- Job: the gripping end of a pick-and-place vacuum gripper. It seals on the goods, folds shut and springs back when vented.
- Datum: the flat shoulder of the fitting, on the stem's axis.
- Stem: 2.0 mm in diameter with a 2.4 mm barb, ending at most 4.5 mm below the datum, with a 1.2 mm air hole to keep clear. The cup is pushed on by hand and held by the stem alone.
- Goods: a smooth, airtight patch 10 mm across, square to the axis within 12 degrees and centred within 0.5 mm. The free cup must reach it at no more than 12 mm below the datum.
- Width: 9.5 mm at most, open or folded.
- Load: 1.6 N straight pull at 60 kPa below ambient.
- Motion: 3 mm of axial stroke for a push of 1 N or less.
- Goods at -20 to 150 °C, dry, never painted or glued.
- 200,000 needed a year.

Hot goods and a soft fold point to silicone, compression moulded in one piece. The 1.7 mm bore stretches 18% over the shank, so it grips and seals without a clamp. It runs 6.0 mm deep, and the stem ends at least 1.5 mm short of the chamber.

Below the neck, two 35-degree cones meet at an 8.1 mm ridge and narrow to a 4.2 mm waist. Their 0.5 mm walls should close at about 0.8 N. At 0.6 mm, stiffness rises by 1.2³, or 1.73 times, which breaks the 1 N limit.

On a square face the 8.0 mm lip stays on the patch even when flattened and 0.5 mm off centre; at 12 degrees that needs testing. It thins toward a 0.4 mm edge, so it seals first where it is softest.

The inside is moulded on a core that the 3.2 mm throat must stretch over, to about twice its size. The throat's edges therefore have 0.4 mm radii, and the silicone is a high-tear grade. Holding force and full stroke have no margin and need testing.

The model, in build123d:

```python
"""Suction cup. Z = 0 is the free lip's lowest edge and Z points toward the fitting, whose shoulder (the datum) is at Z = HEIGHT."""

from math import cos, radians, sin, tan
from build123d import *

HEIGHT = 10.2
NECK_D = 4.5
BORE_D = 1.7            # stretches by 18% over the 2 mm barbed stem of the host's M5 cup fitting
TOP_EDGE_R = 0.1
SEAM_Z = HEIGHT - 0.2   # the mould's seam round the neck
SEAM_STEP = 0.03        # the band above it stands proud by so much
ROOT_R = 0.3            # blend from the neck into the upper cone
RIDGE_D = 8.1
RIDGE_Z = 3.2
RIDGE_R = 0.25
FOLD_SLOPE = 35
WAIST_D = 4.2
WAIST_R = 0.15
WALL = 0.5              # both cones and the waist
CHAMBER_R = 0.15        # inside of the fold
THROAT_R = 0.4
ROOF_Z = 4.2            # the neck's underside, where the bore opens into the chamber
ROOF_R = 0.3
LIP_D = 8.0
LIP_SLOPE = 28
LIP_EDGE = 0.4          # square to the lip's back; a thinner edge doesn't fill
LIP_EDGE_R = 0.1
SEAL_SLOPE = 25         # smooth sealing face: the lip thins toward its edge


def cone(point, slope, offset):
    """A cone's line in the half section, as (z on the axis, rise for each mm outward); it passes offset above the point."""
    rise = tan(radians(slope))
    return point[1] - rise * point[0] + offset / cos(radians(slope)), rise


def at_radius(line, r):
    return r, line[0] + line[1] * r


def at_height(line, z):
    return (z - line[0]) / line[1], z


def crossing(a, b):
    return at_radius(a, (b[0] - a[0]) / (a[1] - b[1]))


EDGE_LAND = LIP_EDGE - 2 * LIP_EDGE_R
RIDGE = (RIDGE_D / 2 - RIDGE_R, RIDGE_Z)
LIP_RIM = (LIP_D / 2 - LIP_EDGE_R, LIP_EDGE_R + EDGE_LAND * cos(radians(LIP_SLOPE)))
LIP_FOOT = (LIP_RIM[0] - EDGE_LAND * sin(radians(LIP_SLOPE)), LIP_EDGE_R)
UPPER_OUTSIDE = cone(RIDGE, -FOLD_SLOPE, RIDGE_R)
UPPER_INSIDE = cone(RIDGE, -FOLD_SLOPE, RIDGE_R - WALL)
LOWER_OUTSIDE = cone(RIDGE, FOLD_SLOPE, -RIDGE_R)
LOWER_INSIDE = cone(RIDGE, FOLD_SLOPE, WALL - RIDGE_R)
LIP_BACK = cone(LIP_RIM, -LIP_SLOPE, LIP_EDGE_R)
EDGE_FACE = cone(LIP_RIM, 90 - LIP_SLOPE, -LIP_EDGE_R)
SEAL_FACE = cone(LIP_FOOT, -SEAL_SLOPE, -LIP_EDGE_R)
NECK_ROOT = at_radius(UPPER_OUTSIDE, NECK_D / 2)
WAIST_TOP = at_radius(LOWER_OUTSIDE, WAIST_D / 2)
WAIST_FOOT = at_radius(LIP_BACK, WAIST_D / 2)
THROAT_D = WAIST_D - 2 * WALL

corners = [  # the half section, up the outside and down the inside, each corner with its radius
    (crossing(SEAL_FACE, EDGE_FACE), LIP_EDGE_R),
    (crossing(EDGE_FACE, LIP_BACK), LIP_EDGE_R),
    (WAIST_FOOT, WAIST_R),
    (WAIST_TOP, WAIST_R),
    (crossing(LOWER_OUTSIDE, UPPER_OUTSIDE), RIDGE_R),
    (NECK_ROOT, ROOT_R),
    ((NECK_D / 2, SEAM_Z), 0),
    ((NECK_D / 2 + SEAM_STEP, SEAM_Z), 0),
    ((NECK_D / 2 + SEAM_STEP, HEIGHT), TOP_EDGE_R),
    ((BORE_D / 2, HEIGHT), 0),
    ((BORE_D / 2, ROOF_Z), ROOF_R),
    (at_height(UPPER_INSIDE, ROOF_Z), ROOF_R),
    (crossing(UPPER_INSIDE, LOWER_INSIDE), CHAMBER_R),
    (at_radius(LOWER_INSIDE, THROAT_D / 2), THROAT_R),
    (at_radius(SEAL_FACE, THROAT_D / 2), THROAT_R),
]
with BuildPart() as cup:
    with BuildSketch(Plane.XZ) as section:
        Polygon(*(point for point, _ in corners), align=None)
        for point, radius in corners:
            if radius:
                fillet(section.vertices().sort_by_distance((*point, 0))[0], radius)
    revolve(axis=Axis.Z)

result = cup.part
```
